In a small dosing pump, a ceramic piston turns and slides at once, driven by a pin that sticks out sideways from its tail. This part joins pin and piston.

- Datum: where the pin's axis crosses the piston's; "ahead" is towards the pump.
- Piston: 12 mm alumina, its end 4 ahead. Its keyway takes a 3 mm pin, 9 ahead, exactly opposite the drive pin.
- Drive pin: hardened, 5 mm, ending 7 past the piston's axis. It is loaded 25 out.
- Pin and key clock the piston's valve. The whole chain may err by 0.7°.
- Load: 57 N along the piston, reversing each turn, to 400 rpm.
- Room: 24 across, from 8 behind to 16 ahead.
- Not in contact with the liquid.
- 200 a year.

Alumina cannot take a press fit or a cross hole in the tail without risk of cracking, so a metal sleeve takes the pin. It is 304, turned from bar, 18 mm in diameter and 20 long.

The piston sits in a bore of 12.05, 10 mm deep, with room for adhesive and a 3 mm wall round it. The bore stops 1.5 mm short of the pin's hole, so the pin presses only on steel.

That hole is 4.98 and runs right across, so it can be reamed through. The pin has 16 mm of seat in it. The moment of 57 N x 25 mm = 1.4 N m then presses on the hole with about 7 MPa at its ends.

The key's hole is 2.98, on the opposite side. Both holes are reamed in one jig, because the angle between them sets the valve's timing.

CAD program (CadQuery, mm):

```python
"""Piston sleeve."""

import cadquery as cq

LEAD_IN = 0.5  # chamfer at the mouth of a seat
PRESS = 0.02  # a dowel's hole is reamed so much under size
DRIVE_PIN_D = 5
PISTON_D = 12
PISTON_Z = (4, 100)
KEY_D = 3
PISTON_KEY_Z = 9
SLEEVE_D, SLEEVE_Z, SLEEVE_BORE = 18, (-6, 14), PISTON_D + 0.05

sleeve = (
    cq.Workplane("XY", origin=(0, 0, SLEEVE_Z[0]))
    .circle(SLEEVE_D / 2)
    .extrude(SLEEVE_Z[1] - SLEEVE_Z[0])
    .faces(">Z")
    .edges()
    .chamfer(0.5)
    .faces(">Z")
    .workplane()
    .hole(SLEEVE_BORE, SLEEVE_Z[1] - PISTON_Z[0])
    .faces(">Z")
    .edges(cq.selectors.RadiusNthSelector(0))
    .chamfer(LEAD_IN)
)

drive_pin_hole = (
    cq.Workplane("YZ")
    .circle((DRIVE_PIN_D - PRESS) / 2)
    .extrude(SLEEVE_D, both=True)
)
key_hole = (
    cq.Workplane("YZ", origin=(0, 0, PISTON_KEY_Z))
    .circle((KEY_D - PRESS) / 2)
    .extrude(-SLEEVE_D)
)

result = sleeve.cut(drive_pin_hole).cut(key_hole)
```
